In a toy quadcopter each small motor turns its propeller through one pair of gears. This is the motor's gear. Datum: the motor's front face, distances along its shaft.

- Ratio 6:1 at 14 mm centres.
- Mating wheel: acetal, 60 teeth, module 0.4, 20 degrees, profile shift -0.4, tip diameter 24.6 mm; its teeth lie from 1.0 to 3.0 mm.
- Shaft: 1.0 mm, ends at 5.0 mm, with a straight knurl of 1.04 mm from 0.8 to 4.2 mm and a plain tip of 0.92 mm beyond it.
- The motor's bearing boss stands out 0.4 mm.
- Torque 1 mN·m at 36,000 rpm, in one direction.
- The centres may open by 0.07 mm when the housing is damp.
- Quiet running without grease; low cost.
- 400,000 a year.

Ratio and centres fix 10 teeth of module 0.4. So few teeth would be undercut at the root, and a profile shift of +0.4 removes nearly all of that.

At the pitch radius the load is 1 N·mm / 2 mm = 0.5 N, so plastic is strong enough. PA6 runs quietly and dry against the acetal wheel. The gear is injection moulded and fed in a ring round its bore, so that it shrinks evenly.

The tip diameter is 5.04 mm. The roots are deep, 1.5 modules, to leave 0.14 mm under the wheel's long tips.

The wheel is only 2 mm wide, but the pinion is 4.2 mm long: the extra length is grip on the shaft, except for the last 0.8 mm, where the plain tip is loose in the bore; the knurl holds over 3.4 mm. Its bore of 0.96 mm is 0.08 mm under the knurl, which bites into the nylon. Pressed on flush with the shaft's end, it stops 0.4 mm short of the motor's boss.

The part in build123d (millimetres):

```python
"""Pinion. z = 0 is the end flush with the shaft's end, 5.0 mm from the motor's front face; z runs toward the motor."""

import math
from build123d import *

DRAFT, FINE_DRAFT = 1, 0.6  # on walls; on ribs, bosses and core pins
LEAD_IN = 0.3
MODULE = 0.4
PINION_TEETH = 10
SHIFT = 0.4
BACKLASH = 0.1
PINION_TOOTH = (0.9, 1.5)
MOTOR_SHAFT_D = 1
PINION_W = 4.2
PRESS = 0.08
KNURL = 0.04  # what a knurl adds to a wire's diameter


def polar(radius, angle, x=0):
    return (x + radius * math.cos(math.radians(angle)), radius * math.sin(math.radians(angle)))


def lean(height, draft=DRAFT):
    return abs(height) * math.tan(math.radians(draft))


def peg(d, z0, z1, x=0, y=0, draft=FINE_DRAFT):
    """A round boss or core pin, d across at z0, that narrows toward z1."""
    base = Plane((x, y, z0), z_dir=(0, 0, z1 - z0))
    if not draft:
        return Solid.make_cylinder(d / 2, abs(z1 - z0), base)
    return Solid.make_cone(d / 2, d / 2 - lean(z1 - z0, draft), abs(z1 - z0), base)


def lead_in(d, mouth, way, x=0, y=0, size=LEAD_IN):
    """The chamfer at the mouth of a bore that runs up (1) or down (-1) from there."""
    return peg(d + 2 * size, mouth, mouth + way * (size + 0.1), x, y, 45)


def gear_outline(teeth, shift, addendum, dedendum, start):
    """Involute teeth of 20 degrees, the first of them centred at the angle start."""
    pressure, pitch_r = math.radians(20), MODULE * teeth / 2
    base, root, tip = pitch_r * math.cos(pressure), pitch_r + MODULE * (shift - dedendum), pitch_r + MODULE * (shift + addendum)

    def half_angle(r):
        roll = math.acos(min(base / r, 1))
        at_pitch = (MODULE * (math.pi / 2 + 2 * shift * math.tan(pressure)) - BACKLASH / 2) / (2 * pitch_r)
        return math.degrees(at_pitch + math.tan(pressure) - pressure - math.tan(roll) + roll)

    low = max(root, base)
    radii = (low, (low + tip) / 2, tip)
    with BuildSketch() as outline:
        with BuildLine():
            for tooth in range(teeth):
                centre = start + 360 * tooth / teeth
                rising, falling = ([polar(r, centre + way * half_angle(r)) for r in radii] for way in (-1, 1))
                ThreePointArc(*rising)
                Line(rising[-1], falling[-1])
                ThreePointArc(*falling)
                following = centre + 360 / teeth - half_angle(low)
                gap = [polar(root, centre + half_angle(low)), polar(root, following)] if root < low else []
                Polyline(falling[0], *gap, polar(low, following))
        make_face()
    return outline.sketch


with BuildPart() as pinion:
    extrude(gear_outline(PINION_TEETH, SHIFT, *PINION_TOOTH, 0), PINION_W, dir=(0, 0, 1))
    add([peg(MOTOR_SHAFT_D + KNURL - PRESS, 0, PINION_W, draft=0), lead_in(MOTOR_SHAFT_D, PINION_W, -1, size=0.2)], mode=Mode.SUBTRACT)

result = pinion.part
```
